This part joins three things at the top of a trolley's folding stand, one on each side. Datum: the axis of a 5 mm rivet, with the trolley open and the platform's support tube lying level.

The stand is a 16 mm tube sloping down and forward, 33 degrees off square to the support tube. The rivet passes through it 8 mm from its upper end. The same rivet holds a link, whose flat eye lies 13.6 to the inner side of the tube's middle plane. The support tube, also 16 mm, has its axis 20 above the datum. It pivots on your part with another 5 mm rivet, 29 behind the datum. Open, it must come to rest on your part; folding, it swings up about 110 degrees from there.

With 300 N on the platform, the link pushes with 152 N when the stand is off the ground. When it stands, and the load is at the platform's front edge, the support tube bears down on the stop with about 400 N. Outdoors, 200,000 a year.

A socket, a fork and a stop in one piece means a moulding, and the rivets' loads call for a stiff, strong one: PA6-GF30.

The socket is a 16.2 bore round the stand's end, reaching 18 below the rivet. Its wall is 3.7, but 2.5 at the back, where the support tube swings past it. From it two ears run up and back to the pivot, 35 mm from the datum. They stand 16.2 apart, opening with draft, so the support tube can swing between them.

The stop is the socket's own front wall, cut off level at the height of the tube's underside. The load goes down that wall, and no separate stop is needed. About 130 N of it goes on through the rivet into the stand; the other 270 N comes back up the ears to the pivot. The socket holds this couple, 270 × 29 + 400 × 4 = 9,400 N mm: the front wall's lower edge and the back wall's top, 22 apart, each take at least 430 N from the stand.

At the datum, bosses reach 13.5 to each side and give the link a flat face with 0.1 play. Their flanks spread at 20 degrees into the socket. The link sits outside one boss, which therefore takes 152 × 25.4 / 21.6 = 179 N, or about 7 MPa on its 5.4 mm of rivet. A core forms the socket and one slide the fork's gap.

CAD program (CadQuery, mm):

```python
"""Bracket. A socket round the stand's end. Its ears pivot on the support tube, and its shoulder stops under it.

The origin is on the datum rivet's axis, in the tube's middle plane. z runs up along the stand, 33 degrees off
square to the open support tube, and y points backward.
"""

from math import acos, atan2, cos, hypot, radians, sin, tan
import cadquery as cq

TUBE = 16
WALL = 2.5
DRAFT = 0.6
RIVET_HOLE = 5.2
HINGE_Y, DECK_Z = 23, 93  # the support tube's hinge, ahead of and above the trolley's axle
STAND_PIVOT = 89
KNEE_Y, KNEE_Z = 141, 73  # the rivet that joins stand, bracket and link
RAKE = 33
FORK_GAP, FORK_HALF, BOSS_X, EAR_R = 8.1, 11.2, 13.5, 7.5  # the fork's inner and outer faces and the bosses' ends, from the tube's middle plane; the ears' radius
BRACKET_DOWN, BRACKET_BACK, SOCKET_TOP = 18, 13, 4
KNEE_BOSS_R, KNEE_BOSS_FLANK = 5.5, 20
pivot_y, pivot_z = KNEE_Y - HINGE_Y - STAND_PIVOT, DECK_Z - KNEE_Z
EAR_Y = pivot_y * cos(radians(RAKE)) - pivot_z * sin(radians(RAKE))  # the pivot, seen from the bracket
EAR_Z = pivot_y * sin(radians(RAKE)) + pivot_z * cos(radians(RAKE))


def cored_hole(d, half, narrow=0):
    """A moulded hole along x. It is d across at x = +-narrow, and opens with draft to both ends."""
    slope = tan(radians(DRAFT))
    waist, mouth = d / 2 - narrow * slope, d / 2 + (half - narrow) * slope
    return (
        cq.Workplane("XY")
        .polyline([(-half, 0), (half, 0), (half, mouth), (0, waist), (-half, mouth)])
        .close()
        .revolve(360, (0, 0), (1, 0))
    )


def ear_tangent(centre, corner, side):
    """Where a line from the corner touches the round ear."""
    dy, dz = corner[0] - centre[0], corner[1] - centre[1]
    angle = atan2(dz, dy) + side * acos(EAR_R / hypot(dy, dz))
    return centre[0] + EAR_R * cos(angle), centre[1] + EAR_R * sin(angle)


def bracket_gap():
    """The room between a bracket's cheeks, above and behind its socket."""
    reach = 80
    wide = FORK_GAP + reach * tan(radians(DRAFT))  # opens with draft along y
    room = (
        cq.Workplane("XY")
        .moveTo(-FORK_GAP, 0)
        .threePointArc((0, -FORK_GAP), (FORK_GAP, 0))
        .lineTo(wide, reach)
        .lineTo(-wide, reach)
        .close()
        .extrude(50, both=True)
    )
    # the socket's back
    back = cq.Workplane("XY", origin=(0, 0, SOCKET_TOP - 60)).circle(FORK_GAP + WALL).extrude(60)
    return room.cut(back)


def shoulder(y):
    return y, (DECK_Z - TUBE / 2 - KNEE_Z + y * sin(radians(RAKE))) / cos(radians(RAKE))


front, ear, heel = -FORK_HALF - 1, (EAR_Y, EAR_Z), (BRACKET_BACK, -BRACKET_DOWN)
rear, fore = ear_tangent(ear, heel, 1), ear_tangent(ear, shoulder(-2), -1)
bracket = (
    cq.Workplane("YZ")
    .moveTo(*fore)
    .lineTo(*shoulder(-2))
    .lineTo(*shoulder(front))
    .lineTo(front, -BRACKET_DOWN)
    .lineTo(*heel)
    .lineTo(*rear)
    .threePointArc((EAR_Y, EAR_Z + EAR_R), fore)
    .close()
    .extrude(FORK_HALF + 1, both=True, taper=DRAFT)
)

# the socket stands a little proud of its ears
proud = FORK_HALF + 0.6
outline = (
    cq.Workplane("XY")
    .moveTo(-proud, 0)
    .threePointArc((0, -proud), (proud, 0))
    .lineTo(proud, EAR_Y - 5)
    .lineTo(FORK_HALF, EAR_Y - 5)
    .lineTo(FORK_HALF, 30)
    .lineTo(-FORK_HALF, 30)
    .lineTo(-FORK_HALF, EAR_Y - 5)
    .lineTo(-proud, EAR_Y - 5)
    .close()
    .extrude(50, both=True)
)
bracket = bracket.intersect(outline)

# the rivet's bosses spread into the socket's wall
bosses = (
    cq.Workplane("YZ")
    .circle(KNEE_BOSS_R + BOSS_X * tan(radians(KNEE_BOSS_FLANK)))
    .extrude(BOSS_X, both=True, taper=KNEE_BOSS_FLANK)
)
bracket = bracket.union(bosses)

bracket = bracket.cut(bracket_gap())
bracket = bracket.cut(cq.Workplane("XY").circle(FORK_GAP).extrude(50, both=True))

rivet_hole = cored_hole(RIVET_HOLE, BOSS_X, FORK_GAP)
bracket = bracket.cut(rivet_hole).cut(rivet_hole.translate((0, EAR_Y, EAR_Z)))

result = bracket
```
